Inside a robot's base, this plate holds the motor that turns the arm. Origin on the turning axis, x toward the motor; mm.

- Base posts above the plate: M5 at (24, ±58) and (−42, ±46).
- Motor below, shaft up, at (45, 0): 60 frame, pilot 50, four M5 on a 70 circle, 1.7 kg. It must slide 1.5 each way along x to tension the belt.
- Belt pull about 160 N, 20 above the motor's face.
- A cable sleeve snaps into a 27 hole at the origin, in 4 thick metal.
- Circuit board spacers below: M3 at x = −64 and −36, y = ±26.
- Earth screw: M4 at (−8, −42).
- Through the plate, a belt gauge must reach (9, ±27.5), and a key three M3 screws on a 38 circle, one at −x.
- Room: 159 square with 68 corner radii.
- 3,000 a year.

The sleeve's snap fit sets the thickness at 4 mm. In that depth the plate also needs M3 and M4 threads that survive repairs, so I choose S235 steel rather than aluminium. It is flat, so it is laser-cut, tapped and zinc plated.

The outline wraps the motor's corners, the four posts and the board's spacers, and stays about 2 mm inside the room at its tightest corner. The motor's pilot hole and four screw holes are slots with 1.5 mm of travel each way along x, so the motor moves straight away from the driven pulley.

Once the plate is in place it hides the belt. Two 9 mm windows let the gauge reach both spans, and three 6.5 mm holes pass a key and the heads of the driven pulley's screws. The whole drive can then be built on the bench and connected last.

CAD program (build123d, mm):

```python
"""S motor plate."""

import math
from collections import namedtuple
from build123d import *

X, Y, Z = Vector(1, 0, 0), Vector(0, 1, 0), Vector(0, 0, 1)
SIDES = (-1, 1)
ARM_LENGTH = 445
ELBOW_RISE = 40
FOREARM_LENGTH = 440
LEAD_IN = 0.5
AIR_D = 13.157  # pipe thread G1/4, of the air unions
PITCH = {3: 0.5, 4: 0.7, 5: 0.8, 6: 1, 8: 1.25, 10: 1.5, 12: 1.5, AIR_D: 1.337, 16: 1.5}
CLEAR = {3: 3.4, 4: 4.5, 5: 5.5, 6: 6.6, 8: 9, 10: 12}
DECK_Z = 184  # underside of the deck that carries the S reducer
TURRET_Z = 199
WEB_X = -29
ARM_PLATE_Y = 84
NOSE_X = 72
R_PLATE_X = 8
ROOT_X = 73
WRIST_PLATE_Y = 34
Hollow = namedtuple("Hollow", "size ratio limits tilt d body front rear length cup case_pcd case_n case_m out_d out_pcd out_m reach in_d in_pcd pilot bore passage")
FLAT_32 = Hollow(32, 50, (75, 151), tilt=500, d=130, body=110, front=12, rear=30, length=46, cup=22, case_pcd=120, case_n=12, case_m=4,
                 out_d=100, out_pcd=66, out_m=6, reach=8, in_d=46, in_pcd=38, pilot=33, bore=31, passage=50)
FLAT_20 = Hollow(20, 50, (24, 39), tilt=156, d=90, body=70, front=12, rear=25, length=36, cup=14, case_pcd=80, case_n=8, case_m=4,
                 out_d=62, out_pcd=46, out_m=4, reach=33, in_d=35, in_pcd=28, pilot=23, bore=21, passage=38)
Motor = namedtuple("Motor", "stator brake encoder shaft shoulder reach key end_m plate rim outer_rim plug rated peak")
MOTOR_600 = Motor(88, 47, 26, 14, 10, 23, 5, 5, 4, 1.5, 2.5, 10, 1.91, 6.69)  # 6000 rpm
MOTOR_400 = Motor(66, 36, 24, 14, 10, 23, 5, 5, 4, 1.5, 2.5, 10, 1.27, 4.46)  # 6000 rpm
MOTOR_200 = Motor(42, 20, 14, 8, 8, 17, 3, 3, 3, 1, 2, 8, 0.637, 2.23)  # 6700 rpm
MOTOR_PILOT = 50
MOTOR_PCD = 70
MOTOR_M = 5
TENSION = 1.5
Belt = namedtuple("Belt", "pitch width back line face floor depth")
AT5, WIDE_AT5, AT3 = Belt(5, 10, 1.5, 0.6, 12, 2.7, 1.1), Belt(5, 16, 1.5, 0.6, 18, 2.7, 1.1), Belt(3, 6, 0.8, 0.2, 8.5, 1.65, 1)
Stage = namedtuple("Stage", "motor belt pinion wheel length rim")  # teeth of the two pulleys, length of the belt, diameter of the pinion's rims
STAGES = dict(S=Stage(MOTOR_400, WIDE_AT5, 20, 33, 225, 35), L=Stage(MOTOR_600, AT5, 28, 40, 465, 48), U=Stage(MOTOR_400, AT5, 20, 21, 580, 35),
              R=Stage(MOTOR_200, AT3, 30, 38, 201, 32), B=Stage(MOTOR_200, AT3, 30, 38, 501, 32), T=Stage(MOTOR_200, AT3, 30, 24, 351, 32))
S_PLATE_Z, S_PLATE_SCREWS = 142, [(x, s * y) for x, y in ((24, 58), (-42, 46)) for s in SIDES]
POST_R, EARTH_AT = 7, (-8, -42)
BELT_WINDOWS, ACCESS_D = dict(S=(9, [(9, s * 27.5) for s in SIDES]), R=(8, [(s * 17, 27) for s in SIDES])), 6.5
SLEEVES = dict(S=(29, 27, 24, 95), R=(19, 18, 15, 94))  # outside, holes for its ends, bore, length between its shoulders
BOARD_X = -50
BOARD_SCREWS = [(x * 14, y * 26) for x in SIDES for y in SIDES]


def facing(x, y, z, way):
    """The plane through a point that looks along an axis."""
    return Plane((x, y, z), x_dir=Y if way.X else X, z_dir=way)


def ring(plane, pcd, count, start=0):
    """Points on a bolt circle."""
    turns = [math.radians(start + 360 * k / count) for k in range(count)]
    return [plane.from_local_coords((pcd / 2 * math.cos(t), pcd / 2 * math.sin(t))) for t in turns]


def band(circles, inset=0):
    """The face inside a band that runs anticlockwise round circles (x, y, radius), set in by inset."""
    rounds = [(Vector(x, y), r - inset) for x, y, r in circles]
    normals = []
    for (a, ra), (b, rb) in zip(rounds, rounds[1:] + rounds[:1]):
        normals.append(math.atan2((b - a).Y, (b - a).X) - math.acos((ra - rb) / (b - a).length))
    on = lambda k, t: rounds[k][0] + Vector(math.cos(t), math.sin(t)) * rounds[k][1]
    edges = []
    for k, (_, r) in enumerate(rounds):
        start, end = normals[k - 1], normals[k]
        sweep = (end - start) % math.tau if r > 0 else -((start - end) % math.tau)
        edges.append(Edge.make_three_point_arc(on(k, start), on(k, start + sweep / 2), on(k, end)))
        edges.append(Edge.make_line(on(k, end), on((k + 1) % len(rounds), end)))
    return Face(Wire(edges))


def polygon(points):
    return Face(Wire.make_polygon(points))


Holes = namedtuple("Holes", "points way d depth kind through", defaults=("drill", False))
REAMED, REAM_ROOM = 0.1, 0.8  # what a reamer takes a side, and the drilled depth under it


def tap_drill_depth(holes):
    return holes.depth if holes.through else holes.depth + 3 * PITCH[holes.d]


def sink(*groups):
    """Cuts groups of holes into the part that is being built."""
    tools = []
    for h in groups:
        r = h.d / 2
        profile = [(0, 0), (r, 0), (r, -h.depth), (0, -h.depth)]
        if h.kind == "bore":
            profile[1:2] = [(r + LEAD_IN, 0), (r, -LEAD_IN)]
        if h.kind == "tap" and not h.through:
            core, floor = r - PITCH[h.d] / 2, -tap_drill_depth(h)
            profile[3:] = [(core, -h.depth), (core, floor), (0, floor)]
        if h.kind == "ream" and not h.through:
            profile[3:] = [(r - REAMED, -h.depth), (r - REAMED, -h.depth - REAM_ROOM), (0, -h.depth - REAM_ROOM)]
        tool = Solid.revolve(polygon([(r, 0, z) for r, z in profile]), 360, Axis.Z)
        tools += [Plane(p, z_dir=h.way) * tool for p in h.points]
    add(tools, mode=Mode.SUBTRACT)


def pitch_radius(belt, teeth):
    return belt.pitch * teeth / math.tau


def centres(axis):
    """The centre distance that an axis's belt gives."""
    _, belt, pinion, wheel, length, _ = STAGES[axis]
    free, step = length - belt.pitch * (pinion + wheel) / 2, pitch_radius(belt, wheel - pinion)
    return (free + math.sqrt(free ** 2 - 8 * step ** 2)) / 4


Joint = namedtuple("Joint", "gear drum seat wall mouth")
HOLLOW = dict(
    S=Joint(FLAT_32, facing(0, 0, DECK_Z + 12, -Z), facing(0, 0, DECK_Z + 12, -Z), 12, TURRET_Z - DECK_Z - 12),
    R=Joint(FLAT_20, facing(NOSE_X - 2, 0, 0, -X), facing(NOSE_X - 2, 0, ELBOW_RISE, -X), 10, ROOT_X - NOSE_X + 2))
MOTORS = dict(
    S=facing(centres("S"), 0, S_PLATE_Z, Z),
    L=facing(WEB_X, ARM_PLATE_Y, math.sqrt(centres("L") ** 2 - WEB_X ** 2), Y),
    U=facing(WEB_X, ARM_PLATE_Y, ARM_LENGTH - math.sqrt(centres("U") ** 2 - WEB_X ** 2), Y),
    R=facing(R_PLATE_X, 0, ELBOW_RISE - centres("R"), X),
    B=facing(FOREARM_LENGTH - centres("B"), WRIST_PLATE_Y, 0, Y),
    T=facing(FOREARM_LENGTH - centres("T"), -WRIST_PLATE_Y, 0, -Y))


def input_ring(gear, plane):
    return ring(plane, gear.in_pcd, 3, 180)


def plate(outline, thickness, *openings):
    """Adds a flat plate; an opening is a diameter and its places."""
    extrude(band(outline), thickness, dir=Z)
    sink(*[Holes([Vector(x, y, thickness) for x, y in places], Z, d, thickness) for d, places in openings])


def motor_slots(x, y, way, thickness):
    """Cuts the slots in which a motor slides along way to tension its belt."""
    along = Vector(way).normalized() * TENSION
    for p, d in [(Vector(x, y), MOTOR_PILOT + 0.4), *[(p, CLEAR[MOTOR_M]) for p in ring(facing(x, y, 0, Z), MOTOR_PCD, 4, 45)]]:
        extrude(band([(p.X + s * along.X, p.Y + s * along.Y, d / 2) for s in SIDES]), thickness, dir=Z, mode=Mode.SUBTRACT)


CORNER = MOTOR_PCD / 2 * math.sqrt(0.5)  # a motor's screws lie this far from its middle, each way
BOARD_TAPS = [(BOARD_X + x, y) for x, y in BOARD_SCREWS]


def belt_openings(axis, frame):
    """The windows and access holes in the S or R motor plate, which lies on the frame."""
    screws = [frame.to_local_coords(p) for p in input_ring(HOLLOW[axis].gear, HOLLOW[axis].seat)]
    return BELT_WINDOWS[axis], (ACCESS_D, [(p.X, p.Y) for p in screws])


x = MOTORS["S"].origin.X
half = [(x + CORNER, CORNER, 6.3), (*S_PLATE_SCREWS[1], POST_R), (*S_PLATE_SCREWS[3], POST_R), (*BOARD_TAPS[1], 6)]
with BuildPart() as part:
    plate(half + [(u, -v, r) for u, v, r in half[::-1]], MOTOR_400.plate, (CLEAR[5], S_PLATE_SCREWS), (SLEEVES["S"][1], [(0, 0)]), (3, BOARD_TAPS),
          (4, [EARTH_AT]), *belt_openings("S", Plane.XY))
    motor_slots(x, 0, X, MOTOR_400.plate)

result = part.part
```
